Two M10 × 20 screws hold each front leg of a shear to the table's skirt, and this part gives them their threads inside the leg. The leg is a square tube, 74 mm wide inside, with a 3 mm wall; its lower end is closed by a foot and its upper end by the table top, so no spanner can reach in. Measured down from the leg's upper end, the screws enter at 30 and 166 mm after passing 3 mm of skirt and the 3 mm wall. A 200 N push on the machine, taken at one foot, can load the lower screw sideways with 1.1 kN, and 400 of the parts are used a year.

The tube's 3 mm wall would hold only two turns of an M10 thread, and loose nuts could not be held in a closed leg. A single strip, welded inside before the leg is fitted, gives both threads and keeps their spacing.

It is sawn from 30 × 10 mm S235 flat bar, 190 mm long, then drilled and tapped. The 10 mm thickness gives a thread one diameter long, and the screw, with 14 mm left after skirt and wall, uses all of it. To hold 1.1 kN by friction at 0.2 a screw needs 5.5 kN of tension, an easy load for that thread.

The strip's upper end is level with the leg's, so it is easily placed for welding. The threads lie 30 mm from that end and 24 mm from the other, and the strip's ends are left plain.

CAD program (FreeCAD, mm):

```python
"""Nut strip. Origin: the middle of its top edge on the leg's wall."""

import FreeCAD as App
import Part
from FreeCAD import Vector

TABLE_H = 760
TOP_T = 6  # thickness of the table top, which lies on the leg's upper end
UNDER_TOP = TABLE_H - TOP_T
LEG_SCREW_ZS = (588, 724)
NUT_STRIP_W, NUT_STRIP_T, NUT_STRIP_L = 30, 10, 190
Y = Vector(0, 1, 0)


def hole(shape, at, along, d, depth):
    return shape.cut(Part.makeCylinder(d / 2, depth, at, along))


part = Part.makeBox(
    NUT_STRIP_W, NUT_STRIP_T, NUT_STRIP_L, Vector(-NUT_STRIP_W / 2, 0, -NUT_STRIP_L)
)
for z in LEG_SCREW_ZS:
    part = hole(part, Vector(0, 0, z - UNDER_TOP), Y, 10, NUT_STRIP_T)

result = part
Part.show(result)
```
